A transformer core with its coil, 44 kg in all, is lowered into a steel can and stands there while epoxy is poured round it. Two of these parts, fixed under the core beforehand, carry it and centre it between the can's front and back, which are 245 mm apart inside. The core is a stack of thin steel sheets on edge, 126.5 mm deep from front to back, and every sheet needs support. At least 12 mm must stay open beneath for drawing out the lifting slings. A bead of sealant 6 mm wide and 5.5 mm high runs round the can's floor and must not be touched. The core must not be earthed through this part, which later works at about 120 °C. Yearly need: 4,000.

One straight bar can both carry and centre the core if it runs across all the sheets and on to the can's walls. It has to insulate, so I saw it from GPO-3 bar, a glass-polyester laminate that stands the heat and bonds to the epoxy.

The bar is 244 mm long, which leaves 0.5 mm at each wall. It is 16 mm thick, so the slings have their 12 mm with some to spare. At 20 mm wide it bears on 20 × 126.5 mm of sheet edges. Half of 430 N presses there at less than 0.1 MPa.

Both ends are mitred at 45° over the full thickness. The long face lies against the core and does the centring. The face on the floor is only 212 mm long, so the ends pass over the sealant with 3.5 mm to spare. The slope also guides the core in as it is lowered.

The part in FreeCAD (millimetres):

```python
"""Core spacer."""

import FreeCAD as App
import Part
from FreeCAD import Vector

DEPTH = 248
SHEET = 1.5
INNER_D = DEPTH - 2 * SHEET
SPACER_T = 16
SPACER_W = 20
SPACER_PLAY = 0.5
SPACER_L = INNER_D - 2 * SPACER_PLAY


def mitred_bar(length, width, thickness):
    """Along z, with its long face on x = 0."""
    end = length / 2
    y = -width / 2
    profile = Part.makePolygon([
        Vector(0, y, -end),
        Vector(thickness, y, thickness - end),
        Vector(thickness, y, end - thickness),
        Vector(0, y, end),
        Vector(0, y, -end),
    ])
    return Part.Face(profile).extrude(Vector(0, width, 0))


def make_core_spacer():
    return mitred_bar(SPACER_L, SPACER_W, SPACER_T)


result = make_core_spacer()
Part.show(result)
```
